The last joint of our welding robot has a hollow reducer, and a belt drives it through the part you are to design: 38 teeth, HTD 5M, belt 9 mm wide.

Heights are from the end face of the reducer's input shaft. That shaft is 51 mm outside and 41 mm inside, with four M2.5 threads on a 46 mm circle. A sleeve, 40 mm outside, turns slowly with the reducer's output, stands up through it and carries the torch cable, so the middle must stay free. The belt's middle runs at +4 mm. A seal housing hangs over the centre from +11 mm up, and nothing may touch it.

When your part goes in, the belt already hangs on the other pulley, which has flanges. The part slides into the belt endwise. Peak torque is 0.85 N m, speed up to 3300 rpm. Quantity 300 a year.

Because the part slides endwise into a waiting belt, it has no flanges; those of the other pulley guide the belt. The toothed rim is 12 mm wide for the 9 mm belt, with 1.5 mm to spare on each side, and ends at +10 mm, 1 mm below the seal housing.

Screw heads must not stand proud there. A recess of 51 mm, 3 mm deep, takes the 2.5 mm heads and leaves a 7 mm web under them. On the other side a 51 mm recess, 2 mm deep, centres the pulley on the reducer's shaft. The 41 mm bore continues the shaft's own and clears the sleeve by half a millimetre.

The belt pulls with only 0.85 N m / 30.2 mm = 28 N, so the 2 mm of metal between recess and tooth grooves is enough. That allows aluminium, which keeps the fast side light. The body is turned; grooves and holes are milled.

CAD program (build123d, mm):

```python
"""Twist pulley. Its lower face lies on z = 0 and the end face of the reducer's input shaft on z = 2, so heights here are 2 mm more than in the brief."""

import math
from dataclasses import dataclass, replace
from build123d import *

X, Y, Z = Vector(1, 0, 0), Vector(0, 1, 0), Vector(0, 0, 1)
ADD = Mode.ADD
CUT = Mode.SUBTRACT
PITCH = {2.5: 0.45, 3: 0.5, 4: 0.7, 5: 0.8, 6: 1, 8: 1.25, 10: 1.5, 12: 1.75}
CLEARANCE = {2.5: 2.9, 3: 3.4, 4: 4.5, 5: 5.5, 6: 6.6, 8: 9, 10: 11, 12: 13.5}
COUNTERBORE = {3: 6.5, 4: 8, 5: 10, 6: 11, 8: 15, 12: 21}
CAP = "ISO4762"
SUNK = "ISO10642"
LEAD_IN = 0.5


def facing(point, way, x_dir=None):
    return Plane(Vector(point), x_dir or (Y if abs(way.X) > 0.99 else X if abs(way.X) < 0.01 else Z), way)


def polar(radius, angle):
    return radius * math.cos(math.radians(angle)), radius * math.sin(math.radians(angle))


def ring(circle, count, z=0, start=None):
    start = 180 / count if start is None else start
    return tuple((*polar(circle / 2, start + 360 * k / count), z) for k in range(count))


def spot(place, point):
    return (place * Pos(Vector(point))).position


def heading(place, way):
    return spot(place, way) - place.position


@dataclass(frozen=True)
class Screws:
    """Like screws in one joint face. way points to their heads; grip is what they clamp, sink the counterbore over it, wall what they pass beyond the face."""
    points: tuple
    way: Vector
    d: float
    length: float
    grip: float
    kind: str = CAP
    sink: float = 0
    wall: float = 0
    washer: float = 0
    nut: bool = False

    @property
    def thread_depth(self):
        return self.wall + 2.5 * PITCH[self.d] if self.wall else self.length - self.grip - self.washer + 2 * PITCH[self.d]

    @property
    def drill_depth(self):
        return self.thread_depth + (0 if self.wall else 2 * PITCH[self.d])

    @property
    def size(self):
        return f"{self.kind} M{self.d}x{self.length}"

    def moved(self, place):
        return replace(self, points=tuple(spot(place, p) for p in self.points), way=heading(place, self.way))


@dataclass(frozen=True)
class Seat:
    """A machined bore: its mouth, the way out, its size, and its lead-in chamfer. over: how far the cut clears above the mouth."""
    mouth: tuple
    way: Vector
    d: float
    depth: float
    lead: float = 0
    over: float = 0

    def moved(self, place):
        return replace(self, mouth=spot(place, self.mouth), way=heading(place, self.way))


def cord_seat(mouth, size):
    """The recess of a face O-ring."""
    return Seat(mouth, Z, size[0] + 2 * size[1], 0.75 * size[1])


@dataclass(frozen=True)
class Reducer:
    """A bought reducer. Its output face lies on z = 0 and its case above."""
    case: tuple  # diameter, top
    flange: tuple  # diameter, from, to
    flange_bolts: tuple  # circle, count, thread, length
    output: float
    pilot: float  # how deep the output sits in its link
    output_bolts: tuple  # circle, count, thread, length, grip
    dowel: tuple  # diameter, length, radius
    bore: float
    shaft: tuple  # input: diameter, inner end, outer end
    shaft_bolts: tuple  # circle, count, thread, length, grip
    clamp: tuple = (0, 0, 0)  # steel ring under the output screws: across, bore, thickness
    port: tuple = ()  # where old grease leaves the output face: radius, angle
    output_kind: str = CAP

    @property
    def case_screws(self):
        circle, count, d, length = self.flange_bolts
        return Screws(ring(circle, count, self.flange[2]), -Z, d, length, self.flange[2] - self.flange[1])

    @property
    def output_screws(self):
        return Screws(ring(*self.output_bolts[:2]), -Z, *self.output_bolts[2:], self.output_kind, washer=self.clamp[2])

    @property
    def input_screws(self):
        return Screws(ring(*self.shaft_bolts[:2], self.shaft[2]), Z if self.shaft[2] > 0 else -Z, *self.shaft_bolts[2:])

    @property
    def case_seat(self):
        return Seat((0, 0, self.flange[2]), -Z, self.case[0], self.case[1] - self.flange[2] + 1, LEAD_IN)

    @property
    def output_seat(self):
        return Seat((0, 0, self.pilot), Z, self.output, self.pilot, LEAD_IN)

    @property
    def dowel_seat(self):
        return Seat((self.dowel[2], 0, 0), Z, self.dowel[0], self.dowel[1] / 2 + 0.5)

    @property
    def port_seat(self):
        return cord_seat((*polar(*self.port), 0), PORT_CORD)


TWIST_UNIT = Reducer((82, 47), (98, 4, 11), (90, 8, 3, 16), 74, 2, (66, 6, 3, 10, 4.5), (3, 6, 27), 41, (51, 10, 59), (46, 4, 2.5, 12, 7))
BELT_PITCH = 5
BELT_LAND = 0.57
GROOVE_R = 1.6
GROOVE_DEPTH = 2.2
TWIST_BELT = (38, 22, 59)
PULLEY_W = 12
PULLEY_PILOT = 2
PULLEY_WEB = 7
PORT_CORD = (6, 2)


def pitch_radius(teeth):
    return teeth * BELT_PITCH / (2 * math.pi)


def outline(corners):
    """A polygon; a third number rounds that corner."""
    with BuildSketch() as sketch:
        Polygon(*[c[:2] for c in corners], align=None)
        for corner in corners:
            if len(corner) > 2:
                fillet(sketch.vertices().sort_by_distance((*corner[:2], 0))[0], corner[2])
    return sketch.sketch


def prism(plane, sketch, amount, mode=ADD, taper=0):
    """The sketch, laid on the plane and extruded along its normal."""
    extrude(plane * sketch, abs(amount), dir=plane.z_dir * math.copysign(1, amount), taper=taper, mode=mode)


def drill(points, way, profile):
    """One stepped hole at each point."""
    tool = Solid.revolve((Plane.XZ * outline(profile)).face(), 360, Axis.Z)
    add([facing(p, way).location * tool for p in points], mode=CUT)


def clear(*groups):
    """Clearance holes, with their counterbores or countersinks."""
    for s in groups:
        r = CLEARANCE[s.d] / 2
        top = [(r, s.grip + 0.01), (0, s.grip + 0.01)]
        if s.sink:
            top = [(r, s.grip), (COUNTERBORE[s.d] / 2, s.grip), (COUNTERBORE[s.d] / 2, s.grip + s.sink), (0, s.grip + s.sink)]
        if s.kind == SUNK:
            top = [(r, s.grip - 1.12 * s.d + r), (1.12 * s.d, s.grip), (0, s.grip)]
        drill(s.points, s.way, [(0, 0), (r, 0), *top])


def bore(*seats):
    for s in seats:
        r = s.d / 2
        mouth = [(r, -s.lead), (r + s.lead, 0), (0, 0)] if s.lead else [(r, s.over), (0, s.over)]
        drill([s.mouth], s.way, [(0, -s.depth), (r, -s.depth), *mouth])


def pulley_outline(teeth):
    """HTD 5M grooves."""
    rim = pitch_radius(teeth) - BELT_LAND
    with BuildSketch() as sketch:
        Circle(rim)
        with PolarLocations(rim - GROOVE_DEPTH + GROOVE_R + 2, teeth):
            SlotCenterToCenter(4, 2 * GROOVE_R, mode=CUT)
    return sketch.sketch


def pulley_screws(unit):
    return Screws(ring(*unit.shaft_bolts[:2], PULLEY_PILOT), Z, *unit.shaft_bolts[2:])


belt = TWIST_BELT
unit = TWIST_UNIT

with BuildPart() as pulley:
    prism(Plane.XY, pulley_outline(belt[0]), PULLEY_W)
    bore(Seat((0, 0, 0), -Z, unit.shaft[0], PULLEY_PILOT), Seat((0, 0, 0), -Z, unit.bore, PULLEY_W), Seat((0, 0, PULLEY_W), Z, unit.shaft[0], PULLEY_W - PULLEY_PILOT - PULLEY_WEB))
    clear(pulley_screws(unit))

result = pulley.part
```
